Between a robot's axle and its plastic wheel goes this hub. It has to pass 75 N m at peak, in both directions, and 1 kN of landing load.

Datum: the axle's shoulder, z outward. The axle is 19.98 mm in diameter, its shoulder 25 mm. A circlip's inner face is at z = 56. A 6 × 6 × 32 mm key is centred at z = 28 and stands 2.5 mm out of the shaft.

The wheel is two plastic rims with a 36 mm bore. Their webs, with a steady ring outside them, fill z = 10 to 40.3. Six M6 × 40 bolts on a 72 mm circle come in from outside and must find their thread in your part. Inboard of the webs there is a recess 138 mm in diameter. The tyre's middle is at z = 37. Mass counts. Two a year.

I turn it from 6061-T6 in two chuckings: light, and strong enough at the key. Peak torque puts 75 / 0.010 = 7.5 kN on the key. Over 26 mm of straight flank and 2.5 mm of height that is 115 MPa, under half the alloy's yield.

The body fills the whole 56 mm from shoulder to circlip, so the wheel cannot shift, and the long bore resists rocking. It is 35.9 mm across and centres both rims. Over the keyway, which is broached to 12.8 mm from the axis, 5 mm of wall remains.

The flange is 92 mm across and 10 mm thick, and backs the webs. Its six tapped M6 holes use the full thickness, 1.7 diameters, which suits aluminium. Each bolt's share of the torque is 75 / (6 × 0.036) = 347 N. A 0.8 mm chamfer in the bore clears the shoulder's corner.

The part in CadQuery (millimetres):

```python
"""Wheel hub. z points outward, but counts from the robot's middle: the axle's shoulder is at z = 236."""

import cadquery as cq

WHEEL_HUB_IN, WHEEL_HUB_OUT, WHEEL_HUB_D, WHEEL_FLANGE_D, WHEEL_FLANGE_T = 236, 292, 36, 92, 10
WHEEL_PCD, WHEEL_BOLTS = 72, 6
AXLE_D = 20
KEY = 6
KEY_TOP = 12.8

hub = (
    cq.Workplane("XY", origin=(0, 0, WHEEL_HUB_IN))
    .circle(WHEEL_FLANGE_D / 2)
    .extrude(WHEEL_FLANGE_T)
    .faces(">Z")
    .workplane()
    .circle((WHEEL_HUB_D - 0.1) / 2)
    .extrude(WHEEL_HUB_OUT - WHEEL_HUB_IN - WHEEL_FLANGE_T)
    .faces(">Z")
    .workplane()
    .hole(AXLE_D)
)
hub = hub.faces(">Z").edges(cq.selectors.RadiusNthSelector(-1)).chamfer(1)
hub = hub.faces("<Z").edges(cq.selectors.RadiusNthSelector(0)).chamfer(0.8)

keyway = cq.Workplane("XY", origin=(0, 0, WHEEL_HUB_IN)).box(
    KEY_TOP, KEY, WHEEL_HUB_OUT - WHEEL_HUB_IN, centered=(False, True, False)
)
hub = hub.cut(keyway)

hub = (
    hub.faces("<Z")
    .workplane(origin=(0, 0, WHEEL_HUB_IN))
    .polarArray(WHEEL_PCD / 2, 0, 360, WHEEL_BOLTS)
    .hole(6)  # M6
)

result = hub
```
